- Holds two flat cover plates apart at the riveted end of a folding feeler gauge, so that the leaves between them swing freely when the lock is slack.
- The leaf stack is 1.562 mm thick, and may be 0.073 mm over or under.
- At the other end, 75.8 mm away, a nut bends one plate down onto the stack. That travel should stay short.
- Datum: rivet axis. The rivet is 2 mm in diameter, in 2.1 mm plate holes.
- Leaf tips sweep to within 5.05 mm of the axis and need 1 mm of clearance. The plates end 3.85 mm beyond the axis on the other side.
- When a leaf is changed, one plate is pried up and rocks on this part with 0.48 N m.
- Oil, sweat and damp. 20,000 a year.

Thickness is the size that matters. At 1.7 mm the gap exceeds the nominal stack by 0.138 mm, and by 0.065 mm with the thickest stack, which leaves that much for scatter in the spacer itself. The nut has little to take up.

A plain ring does the job. Its 6.35 mm diameter clears the leaf tips by 1.9 mm and stays 0.7 mm inside the plates' end. When a plate is pried up, the ring's edge carries about 480 / 3.175 = 150 N.

It is stamped from 430 stainless strip, so the rolled thickness sets the gap with no machining, then tumbled and passivated. The 2.1 mm hole suits the rivet and is 1.24 times the thickness, enough for a punch. The wall is 2.1 mm, also more than the thickness.

The part in FreeCAD (millimetres):

```python
"""Spacer."""

import FreeCAD as App
import Part
from FreeCAD import Vector

SPACER_D = 6.35
SPACER_T = 1.7  # a little more than the stack
RIVET_HOLE = 2.1

spacer = Part.makeCylinder(SPACER_D / 2, SPACER_T)
hole = Part.makeCylinder(RIVET_HOLE / 2, SPACER_T + 2, Vector(0, 0, -1))

result = spacer.cut(hole)
Part.show(result)
```
